Vacuum cups on a glass trolley rock on brackets made of two 5 mm side plates. The pivot holes in these plates need more bearing length.

- Datum: the middle between the plates. Their outer faces are at 35 mm on each side.
- The pivot is a shoulder screw, 12 mm in diameter and 80 mm long in the shoulder. Head and washered nut must stand at the shoulder's two ends.
- The plates' holes are 12.1 mm.
- Each cup carries 981 N, 130 mm from the pivot. This presses each plate's hole with about 2 kN.
- A second pair of 12.1 mm holes in each bracket is built up in the same way.
- Eight per trolley, 1,200 a year. Outdoor use.

In a 5 mm plate alone, 2 kN on a 12 mm screw presses the hole with 33 MPa, and a rocking joint would wear it oval. A ring 4.5 mm thick on the outside, less 1 mm for the broken edges of its bore, brings the length to 8.5 mm and the pressure down to 20 MPa.

The nut is meant to seat on the shoulder, so that the pivot stays free. Rings of 5 mm would leave no play for it: they bring the width to 80 mm, which is the screw's shoulder length, powder coat adds about 0.1 mm on each outer face, and at 80.2 mm the nut clamps the bracket first. Rings of 4.5 mm give 79.2 mm over the coat and 0.8 mm of play. If both plates run 0.25 mm over their thickness, 0.3 mm of it is left.

The bore is 12.1 mm, to line up with the plate's hole. An outside of 22 mm leaves nearly 5 mm of wall, enough for a fillet weld round the rim without closing the bore. At 1,200 a year the ring is turned and parted from S235 bar. The bore is masked when the bracket is powder coated. Bare steel rusts outdoors, so the bores of both pairs are greased at assembly.

The model, in build123d:

```python
"""Bracket boss. Its welded face is at z = 0, on the plate's outer face, 35 mm from the middle between the plates; z points outward."""

from math import acos, tan
from build123d import *

edge_break = 0.5
eye_hole = 12.1
bracket_boss = (22, 4.5)  # 79 over both rings, so that the nut seats on the 80 mm shoulder and not on the coat


def rounded(corners):
    """A face through corners, each with its radius."""
    points, ends = [Vector(c[0], c[1]) for c in corners], []
    for k, corner in enumerate(corners):
        here, r = points[k], corner[2] if len(corner) > 2 else 0
        back, on = (points[k - 1] - here).normalized(), (points[(k + 1) % len(points)] - here).normalized()
        cut = r / tan(acos(back.dot(on)) / 2)
        ends.append((here + back * cut, -back, here + on * cut))
    return closed(ends)


def closed(ends):
    """Joins arcs, given by start, heading and end, with straight lines."""
    edges = []
    for (start, heading, end), following in zip(ends, [*ends[1:], ends[0]]):
        if (end - start).length > 1e-6:
            edges.append(Edge.make_tangent_arc(start, heading, end))
        edges.append(Edge.make_line(end, following[0]))
    face = Face(Wire(edges))
    return face if face.normal_at().Z > 0 else -face


def contour(steps, inward=1):
    """Radius and height along a stepped shaft (or, with inward = -1, a bore), with each open edge broken."""
    points, z = [], 0
    for k, (d, length) in enumerate(steps):
        for end, other, way in ((z, k - 1, 1), (z + length, k + 1, -1)):
            proud = not 0 <= other < len(steps) or inward > 0 and d - steps[other][0] > 3 * edge_break
            corner = [(d / 2 - inward * edge_break, end), (d / 2, end + way * edge_break)] if proud else [(d / 2, end)]
            points += corner[::way]
        z += length
    return points


def revolved(profile):
    """A piece turned about z from corners (radius, height, rounding)."""
    with BuildPart() as piece:
        with BuildSketch(Plane.XZ):
            add(rounded(profile))
        revolve(axis=Axis.Z)
    return piece.part


def turned(steps, bore=None):
    length = sum(step for _, step in steps)
    return revolved(contour(steps) + (contour(bore, -1)[::-1] if bore else [(0, length), (0, 0)]))


outer = bracket_boss[0]
inner = eye_hole
length = bracket_boss[1]

result = turned([(outer, length)], [(inner, length)])
```
